Two trays hang one above the other in the hands of a robot waitress, and this piece joins them on her right side; 300 are needed a year, painted white and in full view. Distances are outward from the middle plane, forward from the upright axis and up from the floor: the hand offers two M5 posts with tops at 1,008 mm, 148 out and 176 forward, and 141 out and 239 forward, which may be a millimetre off. Cross rails with M4 threads lie at 1,011 mm, fixed 105 out at 150 and 305 forward, and at 801 mm, fixed 166 out at 187 and 321 forward, with half of 6 kg above and of 4 kg below; a small sensor hangs under the top by M3 screws 121 and 145 out, 327 forward, the hand and lower tray reach out to 184 mm, and the upper tray's rim to 208.

The only free space is between 184 and 208 mm out, so a flat web stands there with its inner face at 185. Flanges turn in from it under both pairs of rails. That is one laser-cut steel sheet with two bends.

The upper flange is 3 mm thick and fills the gap between posts and rails exactly. It reaches in to 96 mm to catch the rail screws. The lower one stops at 150.

The web is a 62 mm band that leans 16 degrees. It starts above between the hand's posts and ends about 250 mm forward, at the middle of the lower rails, so the lower tray hangs straight. Its 20 N acts about 20 mm inside the web, 0.4 N m on 93 mm³, or 4 MPa.

The post holes are 7.5 mm for M5 screws and take up 1.25 mm of error each way. Washers 15 mm wide and 2 mm thick bridge them, since at full error a 9.5 mm screw head would miss the hole's far edge by 0.25 mm. The web's junctions with the flanges are rounded by 14 to 24 mm, since everyone sees them.

The model, in CadQuery:

```python
"""Right strut."""

import math
import cadquery as cq

SEAM_GAP = 0.075
SHOULDER = (177, 77, 1247)
ARM_YAW = 6.5
UPPER_TRAY, LOWER_TRAY = (416, 300, 28, -220, 1036), (368, 264, 26, -254, 826)
TRAY_DEEP = 20
STRUT_X, STRUT_T, STRUT_W, STRUT_LEAN, STRUT_AT = 185, 3, 62, 16, (-203, 964)  # STRUT_AT is a point (y, z) on the web's middle line
STRUT_HEAD, STRUT_FOOT, STRUT_NOSE = (-335, -135, 96, 14), (-337, -171, 150, 30), 40  # front, back, inner edge of the flange, height of the side
RAIL, UPPER_RAILS, LOWER_RAILS = (352, 25, 5), (-305, -150), (-321, -187)
UPPER_SCREW_X, LOWER_SCREW_X = 105, 166  # the upper rails' screws stand inboard of the hands, where a key reaches them
TRAY_SENSOR_AT = (133, -327)
TRAY_SENSOR_PITCH = 24
PALM_POSTS = (-255, -318)
PALM_HOLE = 7.5
HEAD_FLANGE_Z, FOOT_FLANGE_Z = (tray[4] - TRAY_DEEP - SEAM_GAP - RAIL[2] for tray in (UPPER_TRAY, LOWER_TRAY))  # the tops of a strut's flanges
SIDES = (1, -1)


def folded(front, back, inner, z, up):
    """A flange bent inwards from the web, with an inside radius of t; z is its outer face, up is 1 at the head and -1 at the foot."""
    t, x = STRUT_T, STRUT_X + STRUT_T
    return (
        cq.Workplane("XZ", origin=(0, back, 0))
        .moveTo(inner, z)
        .lineTo(x - 2 * t, z)
        .tangentArcPoint((x, z - up * 2 * t), relative=False)
        .lineTo(x, z - up * 3 * t)
        .lineTo(x - t, z - up * 3 * t)
        .lineTo(x - t, z - up * 2 * t)
        .tangentArcPoint((x - 2 * t, z - up * t), relative=False)
        .lineTo(inner, z - up * t)
        .close()
        .extrude(back - front)
    )


def palm_posts():
    """The places (x, y) of the left hand's two posts."""
    yaw = math.radians(ARM_YAW)
    return [(SHOULDER[0] + y * math.sin(yaw), SHOULDER[1] + y * math.cos(yaw)) for y in PALM_POSTS]


TRAY_SENSOR_SCREWS = [(TRAY_SENSOR_AT[0] + side * TRAY_SENSOR_PITCH / 2, TRAY_SENSOR_AT[1]) for side in SIDES]


def strut():
    """The left strut: a slanted web between two rails, whose flanges turn in under the trays."""
    t, top, low = STRUT_T, HEAD_FLANGE_Z, FOOT_FLANGE_Z - STRUT_T
    lean = math.radians(STRUT_LEAN)
    (front, back, head_in, head), (toe, heel, foot_in, foot) = STRUT_HEAD, STRUT_FOOT

    def edge(way, z):
        return (STRUT_AT[0] + (z - STRUT_AT[1]) * math.tan(lean) + way * STRUT_W / 2 / math.cos(lean), z)

    side = (
        cq.Workplane("YZ", origin=(STRUT_X, 0, 0))
        .polyline([
            (front, top - 2 * t), (front, top - 4 * t), (front + STRUT_NOSE, top - head),
            edge(-1, top - head), edge(-1, low + foot), (toe, low + foot), (toe, low + 2 * t),
            (heel, low + 2 * t), (heel, low + foot), edge(1, low + foot),
            edge(1, top - head), (back, top - head), (back, top - 2 * t),
        ])
        .close()
        .extrude(t)
    )
    for corner, radius in (
        (edge(-1, top - head), 24),
        (edge(1, top - head), 14),
        (edge(-1, low + foot), 20),
        (edge(1, low + foot), 14),
        ((toe, low + foot), 8),
        ((heel, low + foot), 8),
    ):
        side = side.edges(cq.selectors.NearestToPointSelector((STRUT_X + t / 2, *corner))).fillet(radius)

    side = side.union(folded(front, back, head_in, top, 1))
    side = side.union(folded(toe, heel, foot_in, low, -1))

    for spots, z, d in (
        (palm_posts(), top, PALM_HOLE),
        ([(UPPER_SCREW_X, y) for y in UPPER_RAILS], top, 4.5),
        (TRAY_SENSOR_SCREWS, top, 3.4),
        ([(LOWER_SCREW_X, y) for y in LOWER_RAILS], low + t, 4.5),
    ):
        side = side.cut(cq.Workplane("XY", origin=(0, 0, z)).pushPoints(spots).circle(d / 2).extrude(-t))
    return side


result = strut().mirror("YZ")
```
